Behind the suction mouth of a robot vacuum, a rubber scraper stops dirt from slipping past. We need the piece that clamps the scraper to the belly and steers dirt from the sides towards the mouth.

Measure from the floor under the robot's centre, y forward. The belly is flat at z 5. The mouth spans x ±36, y 37 to 50. The scraper's flange is 1 mm thick, x ±42, y 26 to 34.1, with 2 mm holes at (±15, 29); its lip hangs down in front of the flange. The belly has 2.2 mm holes at the same two places, through a 2 mm floor. At (±55, 35) it has 7.8 mm wells up to z 6.4, followed by 1.8 mm pilot holes to z 14.6.

Side-brush bristles sweep underneath, up to 2 mm above the floor. If the piece catches on a sill, the wheels can push with about 10 N. Expect grit and damp dust. Quantity: 50,000 a year.

There are only 3 mm between the bristles and the belly. The frame takes 2 of them, from z 3 to z 5, and leaves 1 mm for the bristles.

The scraper lies in a bed 0.85 mm deep. Its flange is 1 mm thick, so it should be squeezed by 0.15 mm, but the screws manage that only near its ends. They stand 110 mm apart, the whole squeeze needs about 300 N, and the frame, 1.15 mm thick under the rubber, bows by 0.15 mm under less than 1 N. With the screws alone, the middle of the scraper would not be clamped, and a pull of 1 N there would open a gap of 0.5 mm or more. So the pegs hold up the middle. They rise to z 8, 1 mm above the belly's floor, and the belly's designer is asked to countersink their holes on the inside, 3.6 mm wide and 0.7 mm deep. While a jig presses the frame against the belly with about 300 N, the peg ends are melted into the countersinks, which they just fill, flush because the dust bin sits there. Each peg then holds about 40 N, or 14 MPa, in ABS that yields at about 40 MPa. The rubber is squeezed round the pegs and near its ends. In between it is only touched, but the supports are now 30 and 40 mm apart, and a pull of 1 N opens 0.2 mm at most. The price is that the frame no longer comes off by its screws alone: to change a worn scraper, the peg ends are drilled out from inside and a new frame is fitted. The bed is open at the front, where the lip comes out. Two 2 mm pegs pass through the scraper into the belly, so the rubber cannot creep sideways and the 10 N push does not rest on the screws alone.

At each end a wing runs outward and forward to x 60, well beyond the mouth's 36, and turns crumbs inward. Its underside is 3 mm above the floor, so finer dirt passes beneath it and is left to the side brushes. The wings also carry the screws, whose heads sink into 2 mm deep cups.

The lower edge has a 0.8 mm chamfer, so it rides over a sill's edge that meets it between z 3 and z 3.8. An edge that meets the upright 1.2 mm above that still catches, and pegs and screws take the 10 N. Injection-moulded ABS gives pegs, bed and cups in one piece, with a simple two-part mould.

CAD program (build123d, mm):

```python
"""Mouth frame."""

import math
from build123d import *

WALL = 2
DRAFT, FINE = 1, 0.6  # degrees: walls; deep ribs, bosses and wells
PLAY = 0.2  # between mouldings that slide or drop in
SIDES = (1, -1)  # right, left
BELLY_Z = 5
FLOOR_Z = BELLY_Z + WALL
FRAME_Y, FRAME_X, FRAME_SCREW, FRAME_PEG = (24, 34), 46, (55, 35), (15, 29)
SCRAPER_X, SCRAPER_T = 42, 1
CUP_D, CUP_H = 7.4, 3.4  # sunk seats for the screw heads underneath


def rect(x0, x1, y0, y1, r=0):
    with BuildSketch() as sketch:
        with Locations(((x0 + x1) / 2, (y0 + y1) / 2)):
            RectangleRounded(abs(x1 - x0), abs(y1 - y0), r) if r else Rectangle(abs(x1 - x0), abs(y1 - y0))
    return sketch.face()


def polygon(*points):
    """A third number rounds that corner."""
    corners = [p[:2] for p in points]
    area = sum(a[0] * b[1] - a[1] * b[0] for a, b in zip(corners, corners[1:] + corners[:1]))
    with BuildSketch() as sketch:
        Polygon(*(corners if area > 0 else corners[::-1]), align=None)
        for x, y, r in (p for p in points if len(p) > 2):
            fillet(sketch.vertices().sort_by_distance((x, y, 0))[0], r)
    return sketch.face()


def hull(*circles, grow=0.0):
    """The outline stretched round circles (x, y, r), given anticlockwise."""
    on = lambda c, a: (c[0] + (c[2] + grow) * math.cos(a), c[1] + (c[2] + grow) * math.sin(a))
    pairs = list(zip(circles, circles[1:] + circles[:1]))
    normals = [math.atan2(b[1] - a[1], b[0] - a[0]) - math.acos((a[2] - b[2]) / math.dist(a[:2], b[:2])) for a, b in pairs]
    with BuildSketch() as sketch:
        with BuildLine():
            for (a, b), before, after in zip(pairs, normals[-1:] + normals, normals):
                ThreePointArc(on(a, before), on(a, before + (after - before) % math.tau / 2), on(a, after))
                Line(on(a, after), on(b, after))
        make_face()
    return upward(sketch.face())


def upward(face):
    return face if face.normal_at().Z > 0 else -face


def pair(*places):
    """Each place, on the right and on the left."""
    return [(s * x, y) for x, y in places for s in SIDES]


def prism(outline, z0, z1, draft=DRAFT):
    """The outline at z0, extruded to z1 and narrowing by the draft."""
    with BuildPart() as body:
        if draft:
            narrow = outline.outer_wire().offset_2d(-abs(z1 - z0) * math.tan(math.radians(draft)), kind=Kind.INTERSECTION)
            loft([Pos(0, 0, z0) * outline, Pos(0, 0, z1) * Face(narrow)], ruled=True)
        else:
            extrude(Pos(0, 0, z0) * outline, z1 - z0, dir=(0, 0, 1))
    return body.solid()


def spun(*points):
    """A profile of (radius, z), revolved about z."""
    with BuildPart() as body:
        revolve(Plane.XZ * polygon(*points), Axis.Z)
    return body.solid()


def rod(at, d, z0, z1, draft=FINE):
    """Diameter d at z0, narrowing toward z1."""
    end = d / 2 - abs(z1 - z0) * math.tan(math.radians(draft))
    return Pos(at[0], at[1]) * spun((0, z0), (d / 2, z0), (end, z1), (0, z1))


def pad(outlines, z0, z1, draft=DRAFT, mode=Mode.ADD):
    add([prism(o, z0, z1, draft) for o in (outlines if isinstance(outlines, list) else [outlines])], mode=mode)


def pocket(outlines, z0, z1, draft=DRAFT):
    pad(outlines, z0, z1, draft, Mode.SUBTRACT)


def posts(places, d, z0, z1, draft=FINE):
    add([rod(at, d, z0, z1, draft) for at in places])


def holes(places, d, z0, z1, draft=0, lead=0.0):
    """Holes from z0 toward z1, with a lead-in chamfer at z0."""
    way, end = math.copysign(1, z1 - z0), d / 2 - abs(z1 - z0) * math.tan(math.radians(draft))
    mouth = [(d / 2 + lead, z0), (d / 2, z0 + way * lead)] if lead else [(d / 2, z0)]
    add([Pos(at[0], at[1]) * spun((0, z0), *mouth, (end, z1), (0, z1)) for at in places], mode=Mode.SUBTRACT)


def screw_cups(places, z):
    """Sunk seats for pan heads, in a plate whose underside is at z."""
    posts(places, CUP_D, z, z + CUP_H, 0)
    holes(places, 4.8, z, z + WALL)
    holes(places, 2.4, z, z + CUP_H)


r, z = (FRAME_Y[1] - FRAME_Y[0]) / 2, BELLY_Z - WALL
with BuildPart() as frame:
    pad(rect(-FRAME_X, FRAME_X, *FRAME_Y), z, BELLY_Z, 0)
    pad([hull((s * FRAME_X, FRAME_Y[0] + r, r), (s * FRAME_SCREW[0], FRAME_SCREW[1], r)) for s in SIDES], z, BELLY_Z, 0)  # wings that gather the dirt
    chamfer(frame.faces().sort_by(Axis.Z)[0].edges(), 0.8)  # rides over a sill's edge
    pocket(rect(-SCRAPER_X - PLAY, SCRAPER_X + PLAY, FRAME_Y[0] + 1.8, FRAME_Y[1] + 1), BELLY_Z, BELLY_Z - 0.85 * SCRAPER_T, 0)
    screw_cups(pair(FRAME_SCREW), z)
    posts(pair(FRAME_PEG), 2, z, FLOOR_Z + 1)  # their ends are melted flush into the belly's countersinks
    holes(pair(FRAME_PEG), 1.6, z, z + 0.4)

result = frame.part
```
